- We need the bottom closure of a vacuum slit valve. It also carries the gate's actuator. Origin: gate stem's axis, underside of the valve body.
- Valve body above: an opening of 268 × 54 mm centred at y = −1, in a face 312 mm wide from y = −38 to 39. M6 threads at x = ±148, y = ±16.
- The process chamber's wall stands at y = 39 and runs down past this part.
- Gate stem: 16 mm, sliding 50 mm and guided elsewhere. A 316L edge-welded bellows round it, 34 mm outside and 20 mm inside, stands on this part's upper face.
- Actuator block below: 200 × 66 mm, with holes for M6 screws at x = ±85, y = ±18.
- The cylinder pushes the block down with up to 1,080 N, also when the valve is vented.
- Vacuum above, air below. 30 pieces a year.

The gate's bellows is welded to this plate, so it has to be 316L although the valve body may be something lighter. It is milled from flat bar, seal side first.

The O-ring groove is 2.7 mm deep for 3.53 mm cord, a 24% squeeze. It runs 2.7 mm outside the opening and stays inside the screws.

The actuator's threads must not open into the vacuum. In 15 mm of plate they are drilled 11 mm deep, which leaves 4 mm closed, and 2.5 mm over the tip of the drill's point.

The worst load comes when the valve is vented and no air pressure helps. Half the cylinder's force acts 63 mm inside each pair of outer screws: 540 × 63 = 34,000 N mm. The squeezed O-ring pushes the plate down too, with about 2.5 N per mm. Its two long sides, between screws 296 mm apart, add 5 × 296² / 8 = 55,000 N mm. Counting only the 12.3 mm under the groove and the 59 mm beside the stem's hole, that is 89,000 / (59 × 12.3² / 6) = 60 MPa, which is low for 316L.

The 17 mm hole clears the stem by 0.5 mm all round. The rear edge stops at y = 38, 1 mm short of the chamber.

The part in OpenSCAD (millimetres):

```openscad
// Bonnet.

$fn = 96;
eps = 0.01;

SIDES = [-1, 1];
M6_CLEAR = 6.6;
M6_CORE = 5;  // tap drill
CORD = 3.53;
GROOVE = [4.8, 2.7];  // width and depth for 24% squeeze
CHAMBER_Y = 235;
LOCK_Y = -312;
SLIT_Y = -274;
SLIT_BODY_W = 312;
SLIT_FACES = [LOCK_Y - SLIT_Y, -CHAMBER_Y - SLIT_Y];
CAVITY_Y = [-28, 26];
BONNET_SEAL = [277, 63, 12];
BONNET_T = 15;
BONNET_SCREWS = [for (s = SIDES, y = [-16, 16]) [s * 148, y]];
SLIT_BLOCK_SCREWS = [for (s = SIDES, y = [-18, 18]) [s * 85, y]];

// Holes that go down from z = 0.
module drill(places, d, depth) {
    for (place = places)
        translate([place[0], place[1], -depth])
            cylinder(d = d, h = depth + eps);
}

// Blind tapped holes: the thread's major diameter, then the core to its own depth.
module tap(places, m, depth, core_d, core) {
    drill(places, m, depth);
    drill(places, core_d, core);
}

module rounded_rectangle(w, l, r) {
    offset(r = r)
        square([w - 2 * r, l - 2 * r], center = true);
}

module loop_groove(w, l, r) {
    over = 2 * GROOVE[0] - CORD;
    deep = GROOVE[1];
    translate([0, 0, -deep])
        linear_extrude(height = deep + eps)
            difference() {
                rounded_rectangle(w + over, l + over, r + over / 2);
                rounded_rectangle(w - CORD, l - CORD, r - CORD / 2);
            }
}

difference() {
    translate([-SLIT_BODY_W / 2, SLIT_FACES[0], -BONNET_T])
        cube([SLIT_BODY_W, SLIT_FACES[1] - 1 - SLIT_FACES[0], BONNET_T]);

    drill([[0, 0]], 2 * 8.5, BONNET_T + eps);

    translate([0, (CAVITY_Y[0] + CAVITY_Y[1]) / 2, 0])
        loop_groove(BONNET_SEAL[0], BONNET_SEAL[1], BONNET_SEAL[2]);

    drill(BONNET_SCREWS, M6_CLEAR, BONNET_T + eps);

    translate([0, 0, -BONNET_T])
        mirror([0, 0, 1])
            tap(SLIT_BLOCK_SCREWS, 6, 9, M6_CORE, 11);
}
```
